A roll bar of cross axles runs over the cabin of a toy car. At each front corner three members meet: one from behind, one from below and one from the car's middle. This part joins them.

Measured from the corner point:
- The rear and lower members are 4.75 mm cross axles with arms 1.83 mm wide, at right angles. Each ends 4.2 mm from the corner.
- A bush on the rear axle and the beam under the lower one both start 12.1 mm away.
- The third member, square to both, ends in a standard 4.98 mm friction pin with 5.3 mm lips, for a 4.9 mm hole 7.8 mm long. The next piece on it starts 4.1 mm inboard.
- Children lift the 475 g car by the bar, at times with a jerk, so one corner may carry 6 N.
- Parts must push together and pull apart by hand, under 40 N.

Annual quantity 100,000.

The corner takes two axles and a pin, so I give it two sockets and an eye in one ABS moulding.

The eye is 7.5 mm across and 7.8 mm thick, with a 4.9 mm hole and a counterbore at each end for the pin's lip and collar. Two arms at 90° run out to 11.9 mm, which leaves 0.2 mm to the bush and to the beam.

Each arm has a blind cross socket from 4 mm out. One slot is 1.80 mm wide and grips the 1.83 mm axle; the other is 1.85 mm and lets the ring give a little. The grip is only 0.03 mm, so these faces must be moulded to 0.01 mm; at the usual 0.1 mm an axle could hang loose or split the arm. I estimate 20 to 30 N to slide an axle, above the 6 N lift and below the 40 N limit, still to be tested.

The arms are fluted, 7.3 mm across, which keeps the wall round the cross more even. The mould's halves form the eye, and two slides at right angles form the sockets.

The model, in build123d:

```python
"""Square connector. An eye along z and a socket along +x, with a second socket at the angle."""

import functools
from build123d import *

PITCH = 8
BEAM_W, BEAM_T = 7.5, 7.8
BEAM_R, FACE = BEAM_W / 2, BEAM_T / 2
DRAFT = 0.7
HOLE_D, CBORE_D, CBORE_DEPTH = 4.9, 6.1, 0.8
GRIP, LEAD_IN = 2.6, 0.15  # half the parallel length of a hole, and the flare at its mouth
AXLE_D = 4.75
CROSS_ARM, CROSS_EASY = 1.8, 1.85  # one slot of a cross hole grips; the other lets the ring go oval, so that an axle slides with 20 to 30 N
SOCKET_FLOOR, SOCKET_BRIDGE, SOCKET_MOUTH, SLEEVE_D, SLEEVE_RIB = 4, (6.9, 9.3), 11.9, 7.3, 4.4
ALONG_X = Rot(0, 90, 0)


@functools.cache
def pin_hole():
    """A pin hole along z with a counterbore at each end for lip and collar."""
    r, floor = HOLE_D / 2, FACE - CBORE_DEPTH
    half = [(r, GRIP), (r + 0.05, floor), (CBORE_D / 2 - 0.05, floor), (CBORE_D / 2, PITCH / 2), (0, PITCH / 2)]
    with BuildPart() as hole:
        with BuildSketch(Plane.XZ):
            Polygon(*[(x, -z) for x, z in reversed(half)], *half, align=None)
        revolve(axis=Axis.Z)
    return hole.part


def two_sided(outline, half=FACE, angle=DRAFT):
    """A flat piece, drafted from its middle plane toward both faces; with a negative angle, a window through one."""
    with BuildPart() as flat:
        extrude(outline, amount=half, dir=(0, 0, 1))
        draft(flat.faces().filter_by(Plane.XY, reverse=True), Plane.XY, angle)
        mirror(about=Plane.XY)
    return flat.part


def cross_outline(flare, slot):
    with BuildSketch() as cross:
        Rectangle(HOLE_D + 2 * flare, slot + 2 * flare)
        Rectangle(CROSS_EASY + 2 * flare, HOLE_D + 2 * flare)
    return cross.sketch


@functools.cache
def cross_hole(low=-PITCH / 2, grip_low=-GRIP, grip_high=GRIP, high=PITCH / 2, slot=CROSS_ARM):
    """A hole for a cross axle along z: its slot along x grips between the two middle heights, and it flares toward the ends."""
    levels = {low: LEAD_IN, high: LEAD_IN, grip_low: 0, grip_high: 0}
    with BuildPart() as hole:
        loft([Plane.XY.offset(z) * cross_outline(levels[z], slot) for z in sorted(levels)], ruled=True)
    return hole.part


def socket(floor=SOCKET_FLOOR, mouth=SOCKET_MOUTH):
    """A blind cross hole along +x."""
    return ALONG_X * cross_hole(floor, floor, mouth - 1, mouth + 0.1)


def beam_outline(holes=1):
    """A round-ended arm from the origin along x."""
    with BuildSketch() as outline:
        if holes > 1:
            with Locations((PITCH * (holes - 1) / 2, 0)):
                SlotCenterToCenter(PITCH * (holes - 1), BEAM_W)
        else:
            Circle(BEAM_R)
    return outline.sketch


def sleeve_outline():
    """The fluted section of a connector's arm."""
    with BuildSketch() as outline:
        Rectangle(PITCH, SLEEVE_RIB)
        Rectangle(SLEEVE_RIB, PITCH)
        Circle(SLEEVE_D / 2, mode=Mode.INTERSECT)
    return outline.sketch


@functools.cache
def connector_arm():
    with BuildPart() as arm:
        extrude(Plane.YZ * sleeve_outline(), amount=SOCKET_MOUTH + 1)
        with BuildSketch() as plan:
            Rectangle(2 * SOCKET_MOUTH, 2 * PITCH)
        add(two_sided(plan.sketch), mode=Mode.INTERSECT)
    return arm.part


def bridged_socket():
    """A slanted socket along +x, which the mould halves form since no slide runs that way. Three bridges hold the axle against bending
    both ways: one at the floor and one at the mouth on the side that shows, one between them on the other"""
    inner, outer = SOCKET_BRIDGE
    with BuildPart() as channel:
        for way, start, end in ((1, SOCKET_FLOOR, inner + 0.1), (-1, inner - 0.1, outer + 0.1), (1, outer - 0.1, 2 * PITCH)):
            for top, width in ((HOLE_D / 2, CROSS_ARM - 0.02), (CROSS_ARM / 2, AXLE_D - 0.06)):
                with BuildSketch(Plane.XY.offset(way * top)):
                    with Locations((start, 0)):
                        Rectangle(end - start, width, align=(Align.MIN, Align.CENTER))
                extrude(amount=-way * PITCH, taper=-DRAFT)
    return channel.part


angle = 90

turns = (0, angle) if angle else (0,)
with BuildPart() as connector:
    extrude(beam_outline(), amount=FACE, both=True, taper=DRAFT)
    for turn in turns:
        add(Rot(0, 0, turn) * connector_arm())
    for turn in turns:
        add(Rot(0, 0, turn) * (bridged_socket() if turn % 90 else socket()), mode=Mode.SUBTRACT)
    add(pin_hole(), mode=Mode.SUBTRACT)

result = connector.part
```
